A walking brace has a strap round the groin on each side, which keeps the wearer from sliding down in it. Each strap needs an anchor on the brace's thigh plate.

- The plate is flat, with two M4 threads 24 mm apart and 5 mm deep. Its straight edge runs parallel to the line of the screws, 14 mm from it.
- The strap is 25 mm webbing, 2 mm thick. It must thread through beyond that edge and turn back on itself.
- If the wearer slumps, half the weight of a 100 kg person hangs on each anchor: 500 N, in any direction.
- The wearer's clothing touches it, and it gets damp.
- 80 are needed a year.

A flat piece is enough: screwed to the plate's face, it reaches past the edge and carries the slot there. It is laser-cut from 5052-H32 sheet, which stands damp well, then deburred and painted for the clothing's sake.

The slot is 28 x 5 mm and begins 16.5 mm from the screws, so it clears the plate's edge by 2.5 mm and takes two layers of webbing.

A pull square to the plate is the worst for the thickness. The webbing hangs on the strip outside the slot, 23.75 mm from the screws, so the bending moment there is 500 x 23.75 = 11,900 N mm on a section 35 mm wide. With 4.76 mm sheet that gives 90 MPa. Sheet of 3 mm would see about 226 MPa, beyond yield.

A pull in the plane bends the 4.5 mm strip outside the slot: at most 500 x 28/8 = 1,750 N mm, or 109 MPa. The outline is 34 x 44 mm with 4 mm corners.

CAD program (build123d, mm):

```python
"""Strap eye."""

from build123d import *

EYE_PITCH = 24
EYE_T = 4.76
TAPE_W = 25
CLEAR = {2.5: 2.9, 3: 3.4, 4: 4.5, 5: 5.5, 6: 6.6}

with BuildPart() as eye:
    with BuildSketch():
        with Locations((9, 0)):
            RectangleRounded(34, 44, 4)
        with Locations((19, 0)):
            SlotOverall(TAPE_W + 3, 5, rotation=90, mode=Mode.SUBTRACT)
        with Locations(*[(0, k * EYE_PITCH / 2) for k in (-1, 1)]):
            Circle(CLEAR[4] / 2, mode=Mode.SUBTRACT)
    extrude(amount=EYE_T)

result = eye.part
```
